At the rear of a slide-in module, a bought 16-way connector must stand upright and face backwards, centred 11.3 mm above the floor. The connector needs an opening 40.2 by 9.4 mm on the module's centreline, with two keyways 4 by 15 mm, 27.2 apart and centred 2.4 mm to the left; it enters from the front, slides 5 mm sideways and leaves 1.7 mm between its flange and ears for the panel, whose rear face is flush with the floor's rear edge. Nine millimetres ahead of that edge the floor offers M2.5 screws from below at 13 mm either side of centre and pegs, 1.8 mm across and 0.5 high, at 19.4 mm; plugging in pushes forward with up to 50 N, and 30,000 are needed a year.

An angle does the job: a foot on the floor and an upright panel. The connector's 1.7 mm gap allows 1.5 mm sheet, here DC01 from a progressive die, zinc-plated.

At 47 mm wide, it keeps a 3.4 mm column at each side of the opening. If half the push lands 1.3 mm above the opening, where the connector's ears bear, the columns see 25 N × 10.7 mm / 2.55 mm³ = 105 MPa on average. The connector locks 2.6 mm off centre, which puts about 118 MPa in the nearer one, still below the 140 MPa at which the softest DC01 yields.

The keyways end 1.5 mm above the bend. That is one sheet thickness, where about two keep an opening true, so bending would distort their lower ends; the die must pierce the keyways after the bend. A 4 mm band closes the panel above them.

The screws hold in drawn, tapped collars with 2.6 mm of thread. Two 2 mm holes drop over the pegs, which place the panel before the screws are tightened. Free corners are rounded to 2.5 mm, because leads run past them.

CAD program (CadQuery, mm):

```python
"""Connector bracket. The floor's upper face is z = 3.2 and its rear edge y = 154; +y points to the rear."""

import cadquery as cq

T, BEND_R = 1, 0.8
BOTTOM = 2.2
FLOOR = BOTTOM + T
TRAY_END = 154
CASE_THREAD = 2.5
BRACKET_T, BRACKET_W, BRACKET_TOP, BRACKET_START, BRACKET_R, COLLAR_H = 1.5, 47, 26, 139.5, 2.5, 1.1
BRACKET_SCREW_X = 13
BRACKET_SCREW_Y = 145
PEG_X = 19.4
PEG_HOLE = 2
PLUG_X = 2.6
PLUG_Z = 14.5
CUTOUT_W, CUTOUT_H, KEYWAY_W, KEYWAY_H, EAR_PITCH, LOCK_SLIDE = 40.2, 9.4, 4, 15, 27.2, 5  # the keyways end one thickness above the bend
BRACKET_SCREWS = [(s * BRACKET_SCREW_X, BRACKET_SCREW_Y) for s in (-1, 1)]
PEGS = [(s * PEG_X, BRACKET_SCREW_Y) for s in (-1, 1)]


def cutout():
    """The receptacle's panel opening. Its ears pass the keyways, then slide sideways to lock."""
    return (
        cq.Workplane("XZ", origin=(0, TRAY_END, PLUG_Z))
        .rect(CUTOUT_W, CUTOUT_H)
        .extrude(BRACKET_T)
        .union(
            cq.Workplane("XZ", origin=(PLUG_X - LOCK_SLIDE, TRAY_END, PLUG_Z))
            .rarray(EAR_PITCH, 1, 2, 1)
            .rect(KEYWAY_W, KEYWAY_H)
            .extrude(BRACKET_T)
        )
    )


top, front = FLOOR + BRACKET_T, TRAY_END - BRACKET_T  # the inner faces of the bent sheet
outer_r = BEND_R + BRACKET_T
bracket = (
    cq.Workplane("YZ")
    .moveTo(BRACKET_START, FLOOR)
    .lineTo(TRAY_END - outer_r, FLOOR)
    .tangentArcPoint((TRAY_END, FLOOR + outer_r), relative=False)
    .lineTo(TRAY_END, BRACKET_TOP)
    .lineTo(front, BRACKET_TOP)
    .lineTo(front, top + BEND_R)
    .tangentArcPoint((front - BEND_R, top), relative=False)
    .lineTo(BRACKET_START, top)
    .close()
    .extrude(BRACKET_W / 2, both=True)
    .edges("(|Y and >Z) or (|Z and <Y)")
    .fillet(BRACKET_R)
    .cut(cutout())
)

# drawn and tapped collars
collars = (
    cq.Workplane("XY", origin=(0, 0, top))
    .pushPoints(BRACKET_SCREWS)
    .circle((CASE_THREAD + BRACKET_T) / 2)
    .extrude(COLLAR_H)
)
bracket = (
    bracket.union(collars)
    .copyWorkplane(cq.Workplane("XY", origin=(0, 0, top + COLLAR_H)))
    .pushPoints(BRACKET_SCREWS)
    .hole(CASE_THREAD)
    .pushPoints(PEGS)
    .hole(PEG_HOLE)
)

result = bracket
```
